- A foot for the end of a drone's landing skid; four of them carry the aircraft.
- Datum: the skid's cut end, z pointing out of the tube.
- Skid: round aluminium tube, 19.05 mm outside, 1.2 mm wall, level when parked.
- Nearest neighbour: a fitting 25 mm across round the same tube, from z = -172 inward. It must stay off the ground when parked. It is 26 mm long and joins a leg to the skid; the skid's other leg stands 140 mm further in.
- Load: 28 kg on four feet is 69 N each. A 1 m/s landing gives roughly 1 kN each.
- It must stay on without fasteners, and spare the tube's edge.
- Mud, stubble, sun and pesticide.
- Needed: 12,000 a year.

Cushioning, grip on the tube and a covered end can all come from one rubber shoe. EPDM stands sun and water. A mould that opens across the shoe presses it round a core pin.

The outside is 32 mm, so the 25 mm fitting clears the ground by 3.5 mm before any weight comes on. Parked full, 69 N on each foot bends the skid's overhang by 69 × 170² × (2 × 170 + 3 × 140) / (6 × 69,000 × 2,690) = 1.4 mm and squashes the rubber by roughly 0.9 mm, which leaves over 1 mm. A 28 mm outside would start with only 1.5 mm; its thinner rubber would squash by roughly 0.6 mm, and the fitting would touch, 0.5 mm too low. About 6.5 mm of rubber lies under the tube. In a hard landing the rubber gives and the fitting may touch, which limits how far the shoe is crushed.

The bore is 18 mm, 1.05 mm under the tube, and grips it over 46 mm. That friction holds it without glue or screws. A moulded rubber bore of this size can stray by up to 0.5 mm, which still leaves at least 0.5 mm of squeeze; with a bore only 0.3 mm under the tube, some shoes would be loose and come off. A 6 mm end wall covers the cut edge, and its rounded nose slides over stubble instead of catching. Three shallow grooves ring the outside.

CAD program (FreeCAD, mm):

```python
"""Skid pad. A rubber shoe; the skid ends at z = 0."""

import math
import FreeCAD as App
import Part
from FreeCAD import Vector

INCH = 25.4
SKID_D = 3 / 4 * INCH
PAD_D = 32  # keeps the leg's fitting off the ground when parked full
PAD_LENGTH = 52


def outline(points, r=0):
    """A face in the XZ plane from its (r, z) corners, those off the axis rounded by r."""
    corners = [Vector(x, 0, z) for x, z in points]
    edges, first, last = [], None, None
    for i, p in enumerate(corners):
        start = stop = p
        arc = None
        if r and p.x > 0.01:
            u = (corners[i - 1] - p).normalize()
            v = (corners[(i + 1) % len(corners)] - p).normalize()
            half = u.getAngle(v) / 2
            start = p + u * (r / math.tan(half))
            stop = p + v * (r / math.tan(half))
            middle = p + (u + v).normalize() * (r / math.sin(half) - r)
            arc = Part.Arc(start, middle, stop).toShape()
        if last is None:
            first = start
        else:
            edges.append(Part.LineSegment(last, start).toShape())
        if arc:
            edges.append(arc)
        last = stop
    edges.append(Part.LineSegment(last, first).toShape())
    return Part.Face(Part.Wire(edges))


def turned(profile, r=0):
    """Feature: an (r, z) profile revolved about the z axis."""
    return outline(profile, r).revolve(Vector(0, 0, 0), Vector(0, 0, 1), 360)


r, end = PAD_D / 2, 6
shoe = turned([(0, end), (r - 6, end), (r - 2, end - 3), (r, end - 9), (r, -28), (r - 3, end - PAD_LENGTH), (0, end - PAD_LENGTH)], r=1)
for z in (-8, -15, -22):
    shoe = shoe.cut(turned([(r - 0.8, z - 0.6), (r + 0.2, z - 1.4), (r + 0.2, z + 1.4), (r - 0.8, z + 0.6)]))
bore = Part.makeCylinder((SKID_D - 1.05) / 2, PAD_LENGTH - end, Vector(0, 0, end - PAD_LENGTH))  # 18 mm; it still grips if the moulding strays by 0.5
shoe = shoe.cut(bore)

result = shoe
Part.show(result)
```
